- Cools two TO-3 power transistors, one conducting at a time: 14 W continuous in 50 °C air.
- Datum: centre of its footprint on an upright, earthed 1.2 mm steel wall.
- Wall screws: M4 from outside, ±30 mm across, ±56 mm along, reaching 5.9 mm in.
- Transistors: bolts 30.1 mm apart; pins 10.9 mm apart, either side of the bolt line and 1.8 mm off its middle; cans 8 mm tall and live, on 0.1 mm mica 27.5 mm wide.
- A thermal switch, M4 stud, 16 mm hexagon, opens at 90 °C.
- Fan air flows down its length.
- Neighbours: an identical sink 71 mm to one side; an M5 bolt 36.5 mm to the other, 36.3 mm out from the wall, at the lower end; a circuit board 47 mm out.
- 400 a year; one simple tool can be paid for.

Fins along the airflow, all of one section, call for an extrusion: 6063, sawn to 120 mm, then milled, drilled, tapped and black anodised.

The live cans face the wall, inside a channel. A 5 mm web holds their seats 16 mm out, so the can tops stay 7.9 mm from the steel. Bolts, pins and switch come out on the open side, in a 31 mm aisle between the inner fins. A strip 28 mm wide is milled 0.3 mm deep to give the mica a flat seat. The transistors sit 34 mm either side of the switch.

Three fins a side stand on the web. The inner two reach 39 mm from the wall; the outer one stops at 31 to clear the M5 bolt. One more fin a side hangs into the channel. The feet are 6 mm thick, enough for the wall screws.

The surface is about 0.055 m². I estimate 1.4 K/W in the fan's air, so 14 W gives about 70 °C, to be confirmed by a heat run.

CAD program (CadQuery, mm):

```python
"""Heat sink."""

import cadquery as cq

SINK_SPAN = 60
SINK_LENGTH, SINK_WIDTH, SINK_ROWS = 120, 69, 112
SINK_HOLES = [(i * SINK_SPAN / 2, k * SINK_ROWS / 2) for i in (-1, 1) for k in (-1, 1)]
SEAT, SEAT_WIDTH, SKIM, WEB = 16, 28, 0.3, 5
WEB_TOP = SEAT + WEB
FIN_X, FIN_ROOT, FIN_TIP, FIN_R, FOOT = (17, 25, 33), 3, 1.8, 0.6, 6
FIN_REACH = (39, 39, 31)  # the outer fins clear the mounting bolts
TO3_Y = (-34, 34)
TO3_SPAN = 30.1
TO3_BOLTS = [(0, k * TO3_SPAN / 2) for k in (-1, 1)]
TO3_PINS = [(k * 5.45, -1.8) for k in (-1, 1)]
TO3_HOLE = 4
ABOVE = (True, True, False)


def sink_profile():
    def fin(x, root, tip):
        half = (FIN_ROOT / 2, FIN_TIP / 2) if tip > root else (-FIN_ROOT / 2, -FIN_TIP / 2)
        return [(x + half[0], root), (x + half[1], tip), (x - half[1], tip), (x - half[0], root)]

    raw, leg = SEAT - SKIM, FIN_X[1] - FIN_ROOT / 2
    side = fin(FIN_X[0], raw, FOOT / 2)
    side += [
        (leg, raw),
        (leg, 0),
        (SINK_WIDTH / 2, 0),
        (SINK_WIDTH / 2, FOOT),
        (leg + FIN_ROOT, FOOT),
        (leg + FIN_ROOT, raw),
        (SINK_WIDTH / 2, raw),
    ]
    for x, tip in reversed(list(zip(FIN_X, FIN_REACH))):
        side += fin(x, WEB_TOP, tip)
    outline = side + [(-x, z) for x, z in reversed(side)]
    return cq.Sketch().polygon(outline + outline[:1]).vertices().fillet(FIN_R).reset()


sink = (
    cq.Workplane("XZ")
    .placeSketch(sink_profile())
    .extrude(SINK_LENGTH / 2, both=True)
    .cut(cq.Workplane("XY").box(SEAT_WIDTH, SINK_LENGTH, SEAT, centered=ABOVE))
)

# TO-3 seats, and M4 for the thermal switch
to3_holes = (
    cq.Workplane("XY")
    .pushPoints([(x, y + dy) for y in TO3_Y for x, dy in TO3_BOLTS + TO3_PINS])
    .circle(TO3_HOLE / 2)
    .extrude(WEB_TOP)
)
switch_hole = cq.Workplane("XY").circle(4 / 2).extrude(WEB_TOP)

# M4
mounting_holes = cq.Workplane("XY").pushPoints(SINK_HOLES).circle(4 / 2).extrude(FOOT)

result = sink.cut(to3_holes).cut(switch_hole).cut(mounting_holes)
```
